This housing is the upper half of a three-pole 400 V, 40 A contactor. It parts the poles, guides the contact carrier and holds the coil down. Heights are above the base's joint face; x runs along the cables from the centre, y across.

- Base screws, 2.9 mm: (40.9, -5.6) and (-40.9, 8.7). Coil shelf: 3 mm below the joint. On it lie terminal strips, 6.7 x 1.5 mm, which run out at y 18.3 (both ends) and y -18.3 (-x end only).
- Poles: y -15.6, -1.3 and 13; auxiliary 25.
- Carrier: from below, 6 mm travel, pole towers 9 x 11.1 mm.
- Contact straps, from the ends, held by barbs that bite into the plastic: 7.6 x 2.5 mm at height 17.5, with tips 5.5 x 1.2. Auxiliary: 4.8 x 1.5 mm at 24.5.
- Wire clamps, from the front: 11.2 x 8 mm at x ±27.3, pulled outward with 90 N.
- Arc plates: 11.7 mm wide, 16 high, x 6.35 to 13.6, standing at 24.
- Cover at 43.3; end shields at x ±34.6.

Arc gas leaves by the ends. 100,000 a year.

The poles stand 14.3 mm apart and each clamp needs a chamber 11.5 mm wide, which leaves 2.8 mm for the barrier between them. The barriers run out to x = 38.5 mm as fins, past the shields, to lengthen the path between poles.

The housing is injection-moulded in PBT-GF30 V0, which insulates, resists flame and takes up little water, so the carrier's ways keep their size.

Each main strap enters through a gate 7.7 x 2.5 mm. A notch above it, 5.9 x 1.5 mm, lets the tip through and later vents the arc gas toward the end. Above the contacts each pole's tower runs in a closed sleeve, which keeps gas from the front.

A pocket 1.35 mm deep in the chamber floor holds the clamp. About 12 mm² of its wall takes the wire's pull: 90 / 12 = 7.5 MPa. The arc plates drop onto side ledges. A skirt reaches down and traps the coil's shelf.

CAD program (FreeCAD, mm):

```python
"""Housing. Heights count from the base's underside, 44.5 mm below the joint face."""

import FreeCAD as App
import Part
from FreeCAD import Vector
from math import radians, tan

DRAFT = 0.5
WALL = 2
ENDS = (1, -1)
STROKE = 6
BASE_X = 19.2
BASE_RIM = 37.5
NOSE_X, NOSE_Y, JOINT_Z = 34, 13.3, 44.5  # the narrow ends, and where the housing sits on them
ROOM_X = 17.3
LUG_X, LUG_Y, LUG_Z = 43.5, -1.1, (35, 52)
SCREW_X, SCREW_Y = 40.9, {1: -5.6, -1: 8.7}  # off the lugs' middle, so that head and driver pass fins and shields
PLAY = 0.2
SHELF_Z = (39, 41.5)
POCKET_Y = 18.3
POCKET_Z = (49.5, 51)
POCKETS = [(-1, -1), (-1, 1), (1, 1)]  # A1, and A2 at both ends
SMALL_T = 1.5
TAG_W = 6.7
NEAR_Y, FAR_Y, SEAM_Z, SEAM_STEP, TOP_Z = -25.6, 30.4, 80, 0.1, 87.8
MID_Y, PITCH, AUX_Y = -1.3, 14.3, 25
POLES = [MID_Y + i * PITCH for i in (-1, 0, 1)]
INNER_Y = (-22.9, 28.3)
DECK_X, DECK_Z, SEAT_Z, AUX_SEAT_Z = 34.5, 60, 62, 69
BODY_X, AUX_X, SIDE_X, FIN_X, FIN_Z = 20.3, 25.1, 39.3, 38.5, (61.5, 84.3)
NOTCH_X, NOTCH_Z, WINDOW_X, WINDOW_Z = 22.5, 85.3, 6.3, 52.5
CHAMBER, AUX_CHAMBER = 5.75, 3.5  # half widths
TERMINAL_X, AUX_TERMINAL_X = 27.3, 21.2
BULKHEAD, AUX_BULKHEAD, AUX_SHAFT_X = (18.2, 21), (14, 16.2), 11.3
SHAFT_HALF, THROAT_HALF, ARC_ROOM_X, END_WALL_X = 6, 4.75, (6.2, 13.7), 14.9
RIB_Z = DECK_Z + STROKE + 1
LEDGE_Z = 68.5
SLEEVE_Z = 77
HOOK_WELL_Z = 76.6
BAR_Z = 80
STRAP_T = 2.5
STRAP_HALF = (3.8, 5.5)
AUX_STRAP_HALF = (2.4, 3.35)
TIP = (5, 5.5, 1.2)
ARC_HALF = 5.85
BOX_T = 1.2
BOX_L = 8
BOX_Z = SEAT_Z - BOX_T - 0.15
TOWER_X = 4.5
AUX_TOWER_HALF = 3.1
COVER_X = 35.3
COVER_AUX_X = 26.8
SNAP_X = 15.8
SNAP_WINDOW = 2.4
SHIELD_X = (34.6, 36.7)
CLIP_X, CLIP_Z = 28, (75, 80.5)


def lean(height):
    return height * tan(radians(DRAFT))


def about(middle, half):
    return middle - half, middle + half


def times(sign, sizes):
    return tuple(sign * v for v in sizes)


def wedge(x, y, z, draft=(1, 1), along=2, r=0):
    """A drafted box. Its section holds at the first value of the axis 'along', and narrows toward the second (widens, where draft is -1)."""
    spans, axes = [x, y, z], [Vector(1, 0, 0), Vector(0, 1, 0), Vector(0, 0, 1)]
    (start, end), axis = spans.pop(along), axes.pop(along)
    pull = axis * (1 if end > start else -1)
    wide, high = (abs(b - a) / 2 for a, b in spans)
    length = abs(end - start)
    u, v = (d * lean(length) for d in draft)
    middle = axis * start + axes[0] * (sum(spans[0]) / 2) + axes[1] * (sum(spans[1]) / 2)
    solid = Part.makeWedge(-wide, 0, -high, v - high, u - wide, wide, length, high, high - v, wide - u)
    solid.Placement = App.Placement(middle, App.Rotation(axes[0], pull, axes[0].cross(pull)))
    if r:
        solid = solid.makeFillet(r, [e for e in solid.Edges if abs(e.tangentAt(e.FirstParameter).dot(pull)) > 0.99])
    return solid


def prism(plane, corners, span):
    """Extrudes an outline over a span of the axis that is square to its plane."""
    if plane == "XZ":
        points, axis = [Vector(u, span[0], v) for u, v in corners], Vector(0, 1, 0)
    else:
        points, axis = [Vector(span[0], u, v) for u, v in corners], Vector(1, 0, 0)
    return Part.Face(Part.makePolygon(points + points[:1])).extrude(axis * (span[1] - span[0]))


def pin(x, y, z, d):
    """A drafted boss or cored hole, d across at z[0]."""
    height = abs(z[1] - z[0])
    return Part.makeCone(d / 2, d / 2 - lean(height), height, Vector(x, y, z[0]), Vector(0, 0, z[1] - z[0]))


def both_x(half):
    return [*half, *((-x, z) for x, z in reversed(half))]


def lug(part, sign, z, floor, draft):
    """A cored screw lug, from the joint face z[0]."""
    y = times(sign, (lean(JOINT_Z) - NOSE_Y, LUG_Y))
    part = part.fuse(wedge(times(sign, (NOSE_X - 4, LUG_X)), y, z, draft=(draft, draft), r=2)).removeSplitter()
    part = part.cut(wedge(times(sign, (NOSE_X - 5, SCREW_X - 3)), (min(y) + 1.6, max(y) - 1.6), (z[0], floor)))
    return part.cut(wedge(times(sign, (SCREW_X - 4, LUG_X - 1.6)), (min(y) + 1.6, SCREW_Y[sign] - 3), (z[0], floor)))


COLLAR_H = 1.3


def housing_shafts():
    """What is cored from below in the poles: the carrier's ways, the rooms where arc gas cools on its way to the ends, and the gates that grip the auxiliary contacts."""
    aux_way = about(0, TOWER_X + 0.4), about(AUX_Y, AUX_TOWER_HALF + 0.6)
    rooms = [wedge(about(0, AUX_SHAFT_X), about(AUX_Y, 2.8), (DECK_Z, TOP_Z)), wedge(*aux_way, (DECK_Z, TOP_Z)), wedge(*aux_way, (DECK_Z, BASE_RIM), draft=(-1, -1))]
    for y in POLES:
        rooms += [wedge(about(0, BULKHEAD[0]), about(y, SHAFT_HALF), (DECK_Z, RIB_Z + 0.3)), wedge(about(0, ARC_ROOM_X[1] + 0.15), about(y, THROAT_HALF), (DECK_Z, LEDGE_Z))]
        rooms += [wedge(times(s, (END_WALL_X, BULKHEAD[0])), about(y, SHAFT_HALF), (DECK_Z, HOOK_WELL_Z - 1.4)) for s in ENDS]
        # over the bridge each tower runs in a closed sleeve, which keeps the gas from the front; the middle way guides
        rooms += [wedge(about(0, ARC_ROOM_X[0] + 0.4), about(y, THROAT_HALF), (DECK_Z, SLEEVE_Z))]
        rooms += [wedge(about(0, TOWER_X + 0.4), about(y, SHAFT_HALF + (0 if y == MID_Y else 0.15)), (DECK_Z, TOP_Z))]
    for s in ENDS:
        x, top = times(s, (AUX_BULKHEAD[0] - 0.1, AUX_BULKHEAD[1] + 0.1)), AUX_SEAT_Z + SMALL_T
        rooms += [wedge(x, about(AUX_Y, AUX_STRAP_HALF[0] + 0.05), (DECK_Z, top), draft=(0, 0)), wedge(x, about(AUX_Y, 1.5 + PLAY), (top, top + 1.5), draft=(0, 0))]
    return rooms


def housing_gates(sign):
    """What is cored from one end: the gates that grip the fixed contacts, let their tips pass and vent the arc gas, and the catches of the cover."""
    x, top = times(sign, (BULKHEAD[0] - 0.3, LUG_X)), SEAT_Z + STRAP_T
    rooms = [wedge(x, about(y, half), z, draft=(0, 0)) for y in POLES for half, z in ((STRAP_HALF[0] + 0.05, (SEAT_Z, top)), (TIP[1] / 2 + PLAY, (top, top + 1.5)))]
    return rooms + [wedge(times(sign, (END_WALL_X, LUG_X)), about(y, SNAP_WINDOW), (HOOK_WELL_Z, BAR_Z), along=0, draft=(-1, -1)) for y in POLES[::2]]


shoulder = [(SIDE_X, 63), (SIDE_X - 0.2, 84), (COVER_X, TOP_Z)]
# side walls, with a draft both ways from the seam
load = [(WINDOW_X, WINDOW_Z), (WINDOW_X + 0.2, BASE_RIM), (BASE_X, BASE_RIM), (23.3, 42), (23.5, 46.3), (SIDE_X - 1.2, 61), *shoulder]
supply = [*reversed(shoulder[1:]), (SIDE_X, 57.5), (37.6, 57.3), (37.5, POCKET_Z[1] + PLAY), (32.7, POCKET_Z[1] + PLAY), (32.5, 38.5), (31.5, BASE_RIM), *load[1::-1]]
housing = prism("XZ", [*load, *((-x, z) for x, z in supply)], (NEAR_Y, INNER_Y[0] + 0.5))
ear = [(BODY_X, BASE_RIM), (32.5, 46), (36, 49.7), (36, 51.7), (31, 57), (COVER_AUX_X, 62), (COVER_AUX_X - 0.2, 78), (AUX_X, 78), (AUX_X - 0.1, TOP_Z)]
housing = housing.fuse(prism("XZ", both_x(ear), (INNER_Y[1] - 0.5, FAR_Y)))
for y, way in ((NEAR_Y, 1), (FAR_Y, -1)):
    face = [(y + way * (step + lean(abs(z - SEAM_Z))), z) for z, step in ((BASE_RIM, 0), (SEAM_Z, 0), (SEAM_Z, SEAM_STEP), (TOP_Z, SEAM_STEP))]
    housing = housing.cut(prism("YZ", [*face, (y - way, TOP_Z), (y - way, BASE_RIM)], about(0, LUG_X)))
# contact block: the barriers run out through the shields as fins
fin = [(SHIELD_X[0], DECK_Z), (SHIELD_X[0], FIN_Z[0]), (FIN_X - 1, FIN_Z[0]), (FIN_X, FIN_Z[0] + 1.2), (FIN_X - 0.2, 82.5), (SHIELD_X[1], FIN_Z[1]), (SHIELD_X[0], FIN_Z[1]), (SHIELD_X[0], TOP_Z)]
housing = housing.fuse(prism("XZ", both_x(fin), (INNER_Y[0], POLES[2]))).removeSplitter()
housing = housing.fuse(prism("XZ", both_x([(SIDE_X - 2.6, DECK_Z), *shoulder]), (POLES[2], AUX_Y - AUX_CHAMBER))).removeSplitter()
housing = housing.fuse(wedge(about(0, AUX_X), (AUX_Y - AUX_CHAMBER - 1, INNER_Y[1]), (DECK_Z, TOP_Z), draft=(1, 0))).removeSplitter()
housing = housing.cut(wedge(about(0, LUG_X), INNER_Y, (DECK_Z, BASE_RIM), draft=(-1, -1)))
for y, depth in ((NEAR_Y, 2.6), (FAR_Y, 3)):
    housing = housing.cut(wedge(about(0, NOTCH_X), about(y, depth), (NOTCH_Z, TOP_Z), draft=(-1, -1)))
# skirt round the armature, and the screw lugs
housing = housing.fuse(wedge(about(0, BODY_X), (INNER_Y[0] - 0.5, INNER_Y[1] + 0.5), (DECK_Z, SHELF_Z[1]), draft=(1, 0))).removeSplitter()
housing = housing.cut(wedge(about(0, BODY_X + 1), about(0, NOSE_Y), (SHELF_Z[1], JOINT_Z), draft=(0, 0)))
housing = housing.fuse(wedge(about(0, DECK_X), about(0, NOSE_Y - 0.25), (DECK_Z, JOINT_Z))).removeSplitter()
for s in ENDS:
    housing = lug(housing, s, (JOINT_Z, LUG_Z[1]), LUG_Z[1] - WALL, -1)
    housing = housing.cut(pin(s * SCREW_X, SCREW_Y[s], (JOINT_Z, LUG_Z[1]), 3.4))
housing = housing.cut(wedge(about(0, BODY_X - WALL), INNER_Y, (DECK_Z, SHELF_Z[1]), draft=(-1, -1)))
housing = housing.cut(wedge(about(0, DECK_X - 2.2), about(0, NOSE_Y - 2.3), (JOINT_Z, DECK_Z)))
housing = housing.cut(wedge(about(0, WINDOW_X + 0.2), (NEAR_Y, INNER_Y[0] + 1), (BASE_RIM, WINDOW_Z)))
for s, side in POCKETS:  # notches in the skirt, 0.1 mm clear of the coil's terminal strips
    housing = housing.cut(wedge(times(s, (ROOM_X, BODY_X + 1)), about(side * POCKET_Y, TAG_W / 2 + 0.5), (SHELF_Z[1], SHELF_Z[1] + SMALL_T + 0.1)))
# terminal chambers and their floors
for s in ENDS:
    for y in POLES:
        housing = housing.cut(wedge(times(s, (BULKHEAD[1], LUG_X)), (INNER_Y[0] if y == POLES[0] else y - CHAMBER, y + CHAMBER), (DECK_Z, TOP_Z), draft=(-1, -1)))
    housing = housing.fuse(wedge(times(s, (BULKHEAD[0], DECK_X)), (INNER_Y[0] - 1, POLES[2] + CHAMBER + 1), (DECK_Z, SEAT_Z), draft=(0, 0))).removeSplitter()
    # kerb for the first pole's barbs
    housing = housing.fuse(wedge(times(s, (BULKHEAD[0], DECK_X)), (INNER_Y[0] - 1, POLES[0] - CHAMBER), (SEAT_Z, SEAT_Z + 4))).removeSplitter()
    housing = housing.cut(wedge(times(s, (AUX_BULKHEAD[1], AUX_X + 3)), about(AUX_Y, AUX_CHAMBER), (AUX_SEAT_Z, TOP_Z), draft=(-1, -1)))
    housing = housing.cut(wedge(times(s, (AUX_X, LUG_X)), (AUX_Y - AUX_CHAMBER, INNER_Y[1]), (DECK_Z, TOP_Z), draft=(0, -1)))
    for x, z in (((AUX_SHAFT_X + WALL, BODY_X - WALL), AUX_SEAT_Z - 2.8), ((BODY_X, AUX_X - 1.2), AUX_SEAT_Z - 5.5)):
        housing = housing.cut(wedge(times(s, x), (AUX_Y - AUX_CHAMBER + 0.2, INNER_Y[1]), (DECK_Z, z)))
    # catches of the shields
    housing = housing.cut(wedge(times(s, (CLIP_X - 2.2, CLIP_X + 0.15)), about(MID_Y, CHAMBER + 0.9), (CLIP_Z[0] - 0.5, TOP_Z), draft=(-1, -1)))
# inside each pole
for s in ENDS:
    seat = about(s * TERMINAL_X, BOX_L / 2 + 0.15)
    housing = housing.fuse(wedge(about(s * TERMINAL_X, BOX_L / 2 + 1.4), (INNER_Y[0] - 0.5, POLES[2] + CHAMBER + 1), (DECK_Z, BOX_Z - 1.4))).removeSplitter()
    for y in POLES:
        # the terminal box's pocket takes the wire's pull
        housing = housing.cut(wedge(seat, about(y, CHAMBER), (BOX_Z, SEAT_Z), draft=(0, 0)))
        # the arc plate stands on its ledges
        housing = housing.cut(wedge(times(s, ARC_ROOM_X), about(y, ARC_HALF + 0.1), (LEDGE_Z, TOP_Z), draft=(-1, -1)))
        # well, walled off from the arc
        housing = housing.cut(wedge(times(s, (SNAP_X - 0.1, BULKHEAD[0])), about(y, CHAMBER), (HOOK_WELL_Z, TOP_Z), draft=(-1, -1)))
    for y in POLES[::2]:  # way for a blade that frees the cover's hook
        housing = housing.cut(wedge(times(s, (END_WALL_X, SNAP_X)), about(y, 0.9), (BAR_Z - 1, TOP_Z), draft=(0, -1)))
    housing = housing.cut(wedge(times(s, (AUX_SHAFT_X - 0.3, AUX_BULKHEAD[0])), about(AUX_Y, AUX_CHAMBER), (AUX_SEAT_Z, TOP_Z), draft=(-1, -1)))
    housing = housing.cut(pin(s * AUX_TERMINAL_X, AUX_Y, (AUX_SEAT_Z, AUX_SEAT_Z - 4), 3.4))
    housing = housing.cut(wedge(times(s, (AUX_SHAFT_X - 1, AUX_X)), about(AUX_Y, 1.4), (AUX_SEAT_Z, AUX_SEAT_Z - 0.7)))
    housing = housing.cut(wedge(times(s, (AUX_TERMINAL_X - 2.5, AUX_X + 1)), about(AUX_Y, 2.45), (AUX_SEAT_Z, AUX_SEAT_Z - COLLAR_H - PLAY)))
    housing = housing.cut(housing_gates(s))
housing = housing.cut(housing_shafts())

result = housing.removeSplitter()
Part.show(result)
```
